The carriage on a router's gantry needs something behind it that trips the end switches and then meets the buffers. Measure from the beam's front face and from its middle.

The carriage plate's back is 52 in front of the face. Between the bearing blocks there is a free height of 132, centred on the beam. At mid-height an inductive switch stands 10 proud of the face, 862 each side of the middle; its target should pass 2 away. Polyurethane buffers, 25 diameter, are centred 27 in front of the face at the same height, with their free ends 882 from the middle.

The switch must trip with the carriage's centre at 775, and the buffer must touch at 795. An unbraked carriage (71 kg at 0.51 m/s, with a geared motor whose rotor acts like another 30 kg) is stopped in about 7 mm. Dusty air; 60 a year.

One solid bar can do both jobs. It has to be steel for the switch, so I saw it from bright S235 square bar, 40 x 40, whose drawn faces are good enough as they come.

- **Depth:** 52 - 10 - 2 = 40 leaves the switch its 2 mm gap.
- **Length:** the end must be over the switch at 775, so half the length is 862 - 775 = 87, and the bar is 174 long. The same end meets the buffer at 882 - 87 = 795.
- **Height:** 40 covers the 25 mm buffer and fits easily between the blocks.

The stop takes ½ x (71 + 30) x 0.51² = 13.1 J. Over 7 mm that peaks near 3.8 kN if the buffer acts as a linear spring. Four M6 screws enter from the carriage side, 60 x 24 apart, in threads 20 deep. At 9 kN each and a friction of 0.15 they hold 5.4 kN. The bar is blackened against rust.

CAD program (CadQuery, mm):

```python
"""Carriage bar. Lies behind the carriage plate, between the blocks; its back passes over the switches, and its ends meet the buffers.
Its origin is the middle of its back, 12 in front of the beam's face; x runs along the beam, and z toward the carriage plate."""

import cadquery as cq

PITCH = {4: 0.7, 5: 0.8, 6: 1, 8: 1.25, 10: 1.5, 12: 1.75, 20: 2.5}
CARRIAGE_BAR, CARRIAGE_BAR_HOLES = (174, 40, 40), (60, 24, 2, 2)


def tap(places, size, depth):
    """Blind tapped holes, drilled three pitches deeper."""
    drill = round(size - PITCH[size] + 0.001, 1)
    return places.cboreHole(drill, size, depth, depth + 3 * PITCH[size])


part = cq.Workplane("XY").box(*CARRIAGE_BAR, centered=(True, True, False))
part = tap(part.faces(">Z").workplane().rarray(*CARRIAGE_BAR_HOLES), 6, 20)

result = part
```
